Round the engine drum on a brick-style show wheel runs a thin white ring, stepped like a circle laid out in toy bricks of 8 mm pitch. It is made of four equal quarters, and this is one of them. It lies flat on an ABS face. The drum's panels reach 123 mm from the wheel's centre, and the feet of the chain's anchors come in to 149 mm. The quarters meet on the vertical and horizontal centre lines. The ring only has to look right and stay on while the wheel turns, indoors. Four are needed each year.

Between 123 and 149 mm there is room for one row of grid squares that follows a circle of 18 pitches, 144 mm. The stepped band keeps between 129 and 148 mm.

It is flat, so it is laser-cut from 1.6 mm ABS, half a brick plate, and glued with solvent. That thickness is enough to cast an edge, and the cut corners are as sharp as the style needs.

On the diagonal, squares of neighbouring rows touch only at their corners, and the piece would fall apart. I grow every step by 0.6 mm on all sides. The corners then overlap by 1.2 mm and leave necks about 1.7 mm across. These hold the quarter together until it is glued, though it must be handled with care.

Each quarter stops 0.1 mm short of the centre lines, so four of them close without forcing.

CAD program (build123d, mm):

```python
"""Inner trim."""

from build123d import *

STUD = 8
PLATE = 3.2
PLAY = 0.2
R = 240
INNER_ROWS = [4, 7, 9, 10, 11, 12, 13, 14, 15, 16, 16] + [17] * 3 + [18] * 4
TRIM_T, TRIM_LAP = PLATE / 2, 0.6


def trim_cells(rows):
    """Each row of a quarter of a stepped ring: first stud, last stud, height of its middle."""
    return [(min(before, width - 1), width, (len(rows) - k - 0.5) * STUD) for k, (before, width) in enumerate(zip([0] + rows, rows))]


rows = INNER_ROWS

with BuildPart() as part:
    with BuildSketch():
        for first, last, y in trim_cells(rows):  # the steps lap to hang together
            with Locations(((first + last) * STUD / 2, y)):
                Rectangle((last - first) * STUD + 2 * TRIM_LAP, STUD + 2 * TRIM_LAP)
        with Locations((PLAY / 2, PLAY / 2)):
            Rectangle(R, R, align=Align.MIN, mode=Mode.INTERSECT)
    extrude(amount=TRIM_T)

result = part.part
```
